An operator swings this lever to draw a door shut, then leaves it locked under load. All positions are from its pivot axis, with the clamp shut. The pivot is a 12 m6 pin, 28 mm long, fixed in the lever and turning in a lug 10 mm thick. The lug has a 15 mm crown round the pivot and a back that leans 22° outward toward its foot. A cross-shaft with an 18.94 mm journal, 28 mm long, turns in the lever 38 mm behind and 2.5 mm below. It pulls toward the pivot with up to 34.3 kN. A stop pad 10 mm wide lies 16 mm below the pivot, under the shaft. Nuts on the shaft come within 16 mm of the mid-plane. The hand pushes with 380 N, 150 mm out, and gloved fingers need 50 mm above the mounting plane, which is 30.2 mm below the pivot. It works in oil mist; 5,000 are made yearly.

Two jobs meet here: a short strut for 34.3 kN and a long, lightly loaded grip. Investment casting in 42CrMo4 gives both in one piece. The slot, heel and both bores are cut in one set-up, because their positions set the lock; the bores are ground after hardening.

The head is 24 mm wide, inside the nuts. A 10.3 mm slot leaves two 6.85 mm cheeks, where the pin bears with 34.3 kN / (12 × 13.7 mm) = 209 MPa. The cheek bores are 11.98 mm for a press fit. The shaft's bore is 19 mm and sees only 75 MPa, so it needs no bush. A heel 1 mm high under the shaft meets the pad.

The grip arches so that its underside stays at least 62 mm above the mounting plane. It is 12 mm wide, with 3 mm panels sunk in each side. Near its root, 380 N × 80 mm gives about 50 MPa, so the panels can save mass.

The part in CadQuery (millimetres):

```python
"""Handle."""

import cadquery as cq
from math import asin, atan2, cos, degrees, radians, sin, sqrt

EDGE_R, ROOT_R = 1, 3
LEAD_IN = 0.5  # chamfer where the pin is pressed in
CRANK, DROP = 38, 2.5
LUG_W = 10
LUG_LEAN = 22  # of the lug's back and the end of the fork's slot
PIN_D = 12
CHEEK_BORE = PIN_D - 0.02  # ground H6, 0.016 to 0.038 tight on the m6 dowel
HEAD_W, GRIP_W, EYE_R = 24, 12, 12.5
NOSE_ANGLE, BACK_ARCS, TIP_ARC = 160, [(57, 45.7), (210, 40.7)], (7.5, 179)
BELLY_R, BELLY_TO_FIN, BELLY_TO_HEAD = 178, 30.7, 50
FIN_X, FIN_Z, FIN_R = 61.5, 7.5, 8
FLANK_X, FLANK_LEAN, FLANK_R = 32.5, 27, 13
RIM, PANEL_DEPTH, PANEL_R = 3.7, 3, 1.5
SLOT_W, SLOT_END = LUG_W + 0.3, 17.5
HEEL_L, HEEL_W, HEEL_H = 8, 7, 1  # stop face under the trunnion, milled with the bores
TRUNNION_BORE = 19
CRANK_DIP = degrees(atan2(DROP, CRANK))
REACH = 200  # takes a cutter past the tip


def polar(center, radius, angle):
    return (
        center[0] + radius * cos(radians(angle)),
        center[1] + radius * sin(radians(angle)),
    )


def arch(belly_angle):
    """The handle's line round the nose, over the back, round the tip and so far along the belly.

    Returns the line and its end.
    """
    line = cq.Sketch().arc((0, 0), EYE_R, 270 - CRANK_DIP, NOSE_ANGLE - 270 + CRANK_DIP)
    center, radius, angle = (0, 0), EYE_R, NOSE_ANGLE
    for next_radius, turn in (*BACK_ARCS, TIP_ARC):
        center = polar(center, radius - next_radius, angle)
        line = line.arc(center, next_radius, angle, -turn)
        radius, angle = next_radius, angle - turn
    center = polar(center, radius + BELLY_R, angle)
    line = line.arc(center, BELLY_R, angle + 180, belly_angle)
    return line, polar(center, BELLY_R, angle + 180 + belly_angle)


def handle_body(stock=0):
    """Head, grip and fin, with so much stock on the heel."""
    near = cq.selectors.NearestToPointSelector
    back, fin_root = arch(BELLY_TO_FIN)
    heel_end = degrees(asin((FIN_Z + DROP) / EYE_R))
    heel_top = polar((CRANK, -DROP), EYE_R, heel_end)
    outline = (
        back.segment((FIN_X, FIN_Z))
        .segment(heel_top)
        .arc((CRANK, -DROP), EYE_R, -90 - CRANK_DIP, 90 + CRANK_DIP + heel_end)
        .segment(
            polar((CRANK, -DROP), EYE_R, -90 - CRANK_DIP),
            polar((0, 0), EYE_R, -90 - CRANK_DIP),
        )
        .assemble()
        .vertices(near((FIN_X, FIN_Z, 0)))
        .fillet(FIN_R)
        .reset()
        .vertices(near((*heel_top, 0)) + near((*fin_root, 0)))
        .fillet(ROOT_R)
        .reset()
    )
    body = cq.Workplane("XZ", origin=(0, HEAD_W / 2, 0)).placeSketch(outline).extrude(HEAD_W)

    # Hollow flanks narrow the head to the grip and fin
    run_out = sqrt(FLANK_R**2 - (FLANK_R - (HEAD_W - GRIP_W) / 2) ** 2)
    flank = (
        cq.Workplane("XY", origin=(FLANK_X, 0, 0))
        .transformed(rotate=(0, -FLANK_LEAN, 0))
        .center(run_out, 0)
    )
    flank_y = GRIP_W / 2 + FLANK_R
    body = body.cut(
        flank.workplane(offset=-REACH)
        .pushPoints([(REACH / 2, -flank_y), (REACH / 2, flank_y)])
        .slot2D(REACH + 2 * FLANK_R, 2 * FLANK_R)
        .extrude(2 * REACH)
    )
    band = body.faces().filter(lambda face: abs(face.normalAt().y) < 1e-6)
    body = band.edges("not |Y").fillet(EDGE_R)

    # Sunk panels make the grip an I-section
    grip = arch(BELLY_TO_HEAD)[0].close().assemble().wires().val()
    panel = (
        cq.Workplane("XZ", origin=(0, -GRIP_W / 2, 0))
        .placeSketch(cq.Sketch().face(grip.offset2D(-RIM)[0]))
        .extrude(-PANEL_DEPTH)
        .edges("|Y")
        .edges("<Z")  # the cutter's sharp corner, in the head and clear of the panel
        .fillet(2 * PANEL_R)
        .edges(">Y")
        .fillet(PANEL_R)
    )
    # a flange on the cutter rounds the panel's rim
    flange = cq.Workplane("XZ", origin=(0, -GRIP_W / 2, 0)).circle(REACH).extrude(PANEL_DEPTH)
    panel = (
        panel.union(flange)
        .faces("|Y")
        .faces("<Y[1]")
        .edges()
        .filter(lambda edge: edge.Length() < REACH)  # all but the flange's own edge
        .fillet(EDGE_R)
        .intersect(flank.box(REACH, REACH, 2 * REACH, centered=(False, True, True)))
    )
    body = body.cut(panel).cut(panel.mirror("XZ"))  # the far side's panel

    # Trunnion bosses and heel
    boss = (
        cq.Workplane("XZ", origin=(CRANK, 0, -DROP))
        .cylinder(HEAD_W, EYE_R)
        .edges("%CIRCLE")
        .fillet(EDGE_R)
    )
    heel = cq.Workplane("XY", origin=(CRANK, 0, -DROP - EYE_R)).box(
        HEEL_L, HEEL_W, 2 * (HEEL_H + stock)
    )
    return body.union(boss).union(heel)


slot = (
    cq.Workplane("YZ", origin=(SLOT_END, 0, 0))
    .rect(SLOT_W, 2 * CRANK)
    .extrude(-CRANK)
    .rotate((0, 0, 0), (0, 1, 0), -LUG_LEAN)
)

result = (
    handle_body()
    .cut(slot)
    .copyWorkplane(cq.Workplane("XZ", origin=(0, -HEAD_W / 2, 0)))
    .cskHole(CHEEK_BORE, CHEEK_BORE + 2 * LEAD_IN, 90)
    .pushPoints([(CRANK, -DROP)])
    .hole(TRUNNION_BORE)
)
```
